This gear turns a truck's drive unit and joins its gearbox, motor and slewing ring. Datum: steering axis and gear underside; (x, y) in mm.

Below, it closes the gearbox's grease room. Six M10 screws at (±45, 35), (±84, −30), (±71, −127) and two 8 mm dowels at (−62, 5), (88, −75) hold the case. A shaft end with a 24 mm nut rises 11 at (0, −79.5).

Above sit the ring's inner race (bore 200, six M8 on 218, first at 0°) and, inside it, the motor (pilot 60, flange 194, four M8 on 174, first at 45°). The motor's 28.5 mm pinion passes through the middle.

An 18-tooth module 3 pinion drives it 6:1 at 189 centres, with 500 N·m peak on the gear. Two 8 mm stop pins stand at (±12.1, 150.5), with a flag's M5 screw at (0, 152.5). The wheel pushes up with 7 kN. 150 a year.

Six to one on 18 teeth gives 108 teeth, a pitch diameter of 324 and the centres asked for. At 500 N·m the teeth carry 500 / 0.162 = 3.1 kN. That is about 100 MPa at the root over a 23 mm face, which 42CrMo4 takes without hardening. The blank is turned from a sawn slug and hobbed.

The thickness comes from the case screws. Their heads must sink 11 mm, because ring and motor lie over them, and 12 mm stays beneath.

A spigot of 199.95 by 4 centres the gear in the ring, and its top is the motor's seat. The 60 bore takes the motor's pilot and lets the pinion through.

The M8 threads are blind, so grease can't climb them. A pocket 38 wide and 14 deep clears the nut. The stop pins' holes are 7.98 for a press fit, and the case dowels' 8.02, so the gear lifts off.

CAD program (build123d, mm):

```python
"""Steering gear."""

import math
from functools import cache
from build123d import *

SIDES = (-1, 1)
PITCH = {3: 0.5, 4: 0.7, 5: 0.8, 6: 1.0, 8: 1.25, 10: 1.5, 12: 1.75, 16: 2.0, 20: 2.5}  # metric coarse threads
CLEAR = {3: 3.4, 4: 4.5, 5: 5.5, 6: 6.6, 8: 9, 10: 11, 12: 13.5, 16: 17.5}  # clearance holes, ISO 273
DOWEL_D, TIGHT = 8, 0.02  # m6 dowels are driven into holes reamed this much under size
DOWEL_TIGHT, DOWEL_FREE = DOWEL_D - TIGHT, DOWEL_D + TIGHT
SPUR_M = 1.5
MOTOR_TEETH = 17
SPUR_TEETH = 89
COLUMN_Y = -SPUR_M * (MOTOR_TEETH + SPUR_TEETH) / 2
CASE_SCREWS = [(s * x, y) for x, y in ((45, 35), (84, -30), (71, -127)) for s in SIDES]
CASE_DOWELS = [(-62, 5), (88, -75)]
STEER_M = 3
GEAR_TEETH = 108
GEAR_T = 23
SPIGOT_H = 4
RING_BORE = 200
RING_INNER_PCD = 218
STOP_R = 150.5
FLAG_W = 16
FLAG_SCREW = (0, 152.5)
MOTOR_PCD = 174
MOTOR_PILOT = 60
WAY = {"x": Vector(1, 0, 0), "y": Vector(0, 1, 0), "z": Vector(0, 0, 1)}
SKETCH_ON = {"x": Plane.YZ, "y": Plane.XZ, "z": Plane.XY}
CUT = Mode.SUBTRACT


def polar(r, angle):
    return r * math.cos(math.radians(angle)), r * math.sin(math.radians(angle))


def pcd(d, count, first=0):
    return [polar(d / 2, first + 360 * k / count) for k in range(count)]


def outline(corners):
    """A sketch face through corners (u, v), or (u, v, radius) where it is rounded."""
    points, runs = [Vector(*c[:2]) for c in corners], []
    for k, (corner, here) in enumerate(zip(corners, points)):
        if len(corner) < 3 or not corner[2]:
            runs.append([here])
            continue
        back, on = (points[k - 1] - here).normalized(), (points[(k + 1) % len(points)] - here).normalized()
        half = math.acos(back.dot(on)) / 2
        reach = corner[2] / math.tan(half)
        runs.append([here + back * reach, here + (back + on).normalized() * corner[2] * (1 / math.sin(half) - 1), here + on * reach])
    edges = []
    for before, run in zip(runs[-1:] + runs, runs):
        if (run[0] - before[-1]).length > 1e-6:
            edges.append(Edge.make_line(before[-1], run[0]))
        if len(run) == 3:
            edges.append(Edge.make_three_point_arc(*run))
    return Face(Wire(edges))


def pad(axis, start, end, *sketches, mode=Mode.ADD):
    """Extrudes sketches from start to end along an axis. They are drawn in (y, z), (x, z) or (x, y)."""
    faces = [Pos(WAY[axis] * start) * (SKETCH_ON[axis] * (s if isinstance(s, Face) else outline(s))) for s in sketches]
    extrude(faces, amount=end - start, dir=WAY[axis], mode=mode)


def boss(axis, start, end, d, centres=((0, 0),), mode=Mode.ADD):
    pad(axis, start, end, *[Pos(*c) * Face(Wire.make_circle(d / 2)) for c in centres], mode=mode)


def holes(axis, start, end, d, centres=((0, 0),)):
    boss(axis, start, end, d, centres, CUT)


def blind(axis, face, depth, d, centres=((0, 0),)):
    """Drilled holes that end in the drill's point; depth is signed along the axis."""
    way = WAY[axis] * math.copysign(1, depth)
    drill = Solid.revolve(Plane.XZ * outline([(0, 0), (d / 2, 0), (d / 2, abs(depth)), (0, abs(depth) + 0.3 * d)]), 360, Axis.Z)
    add([Plane(SKETCH_ON[axis].from_local_coords(c) + WAY[axis] * face, z_dir=way) * drill for c in centres], mode=CUT)


def tapped(axis, face, depth, m, centres=((0, 0),)):
    """Blind threads, drilled three pitches deeper."""
    blind(axis, face, depth + math.copysign(3 * PITCH[m], depth), round(m - PITCH[m] + 0.01, 1), centres)
    holes(axis, face, face + depth, m, centres)


def lathe_corners(profile):
    """(radius, z) corners of a half section given as (diameter, z), or (diameter, z, chamfer)."""
    points, corners = [Vector(p[0] / 2, p[1]) for p in profile], []
    for k, (p, here) in enumerate(zip(profile, points)):
        near = [here + (q - here).normalized() * p[2] for q in (points[k - 1], points[(k + 1) % len(points)])] if len(p) > 2 else [here]
        corners += [(q.X, q.Y) for q in near]
    return corners


def turned(profile, axis="z", mode=Mode.ADD, centre=(0, 0)):
    """Revolves a half section about an axis."""
    origin = SKETCH_ON[axis].from_local_coords(centre)
    plane = Plane(origin, z_dir=WAY[axis])
    revolve(plane * (Plane.XZ * outline(lathe_corners(profile))), Axis(origin, WAY[axis]), mode=mode)


def gear_sketch(module, teeth, backlash):
    """Involute teeth of 20 degrees, the first one on +u."""
    pitch = module * teeth / 2
    base, root, tip = pitch * math.cos(math.radians(20)), pitch - 1.25 * module, pitch + module
    involute = lambda r: math.tan(math.acos(base / r)) - math.acos(base / r)
    half = lambda r: math.degrees((math.pi * module / 2 - backlash) / (2 * pitch) + involute(pitch) - involute(max(r, base)))
    low, edges = max(base, root), []
    for k in range(teeth):
        at = 360 * k / teeth
        for s in SIDES:
            edges.append(Edge.make_three_point_arc(*[polar(r, at + s * half(r)) for r in (low, (low + tip) / 2, tip)]))
            if root < base:
                edges.append(Edge.make_line(polar(root, at + s * half(root)), polar(base, at + s * half(base))))
        edges.append(Edge.make_line(polar(tip, at - half(tip)), polar(tip, at + half(tip))))
        edges.append(Edge.make_line(polar(root, at + half(root)), polar(root, at + 360 / teeth - half(root))))
    return Face(Wire(edges))


def gear_blank(module, teeth, bore, width):
    return [(bore, 0, 0.5), (module * (teeth + 2), 0), (module * (teeth + 2), width), (bore, width, 0.5)]


SPIGOT_TOP = GEAR_T + SPIGOT_H
STEERING_GEAR = gear_blank(STEER_M, GEAR_TEETH, MOTOR_PILOT, GEAR_T)[:3] + [(RING_BORE - 0.05, GEAR_T), (RING_BORE - 0.05, SPIGOT_TOP, 0.5), (MOTOR_PILOT, SPIGOT_TOP, 0.5)]
NUT_ROOM = (38, 14)  # in the lid, over the pinion shaft's nut
BACKLASH = {SPUR_M: 0.08, STEER_M: 0.12}  # off each gear's teeth
MOTOR_SCREWS, RING_INNER_SCREWS = pcd(MOTOR_PCD, 4, 45), pcd(RING_INNER_PCD, 6)
STOP_PINS = [(s * (FLAG_W + DOWEL_D + 0.2) / 2, STOP_R) for s in SIDES]


def spur_gear(blank, module, teeth, width):
    pad("z", 0, width, gear_sketch(module, teeth, BACKLASH[module]))
    pad("z", 0, max(p[1] for p in blank), Face(Wire.make_circle(module * (teeth - 4) / 2)))
    turned(blank, mode=Mode.INTERSECT)


@cache
def make_steering_gear():
    """Also the gear case's lid and the motor's seat."""
    with BuildPart() as gear:
        spur_gear(STEERING_GEAR, STEER_M, GEAR_TEETH, GEAR_T)
        holes("z", 0, NUT_ROOM[1], NUT_ROOM[0], [(0, COLUMN_Y)])
        holes("z", 0, GEAR_T, CLEAR[10], CASE_SCREWS)
        holes("z", GEAR_T - 11, SPIGOT_TOP, 18, CASE_SCREWS)
        tapped("z", SPIGOT_TOP, -14, 8, MOTOR_SCREWS)
        tapped("z", GEAR_T, -14, 8, RING_INNER_SCREWS)
        holes("z", 0, SPIGOT_TOP, DOWEL_FREE, CASE_DOWELS)
        holes("z", 0, GEAR_T, DOWEL_TIGHT, STOP_PINS)
        tapped("z", GEAR_T, -10, 5, [FLAG_SCREW])
    return gear.part


result = make_steering_gear()
```
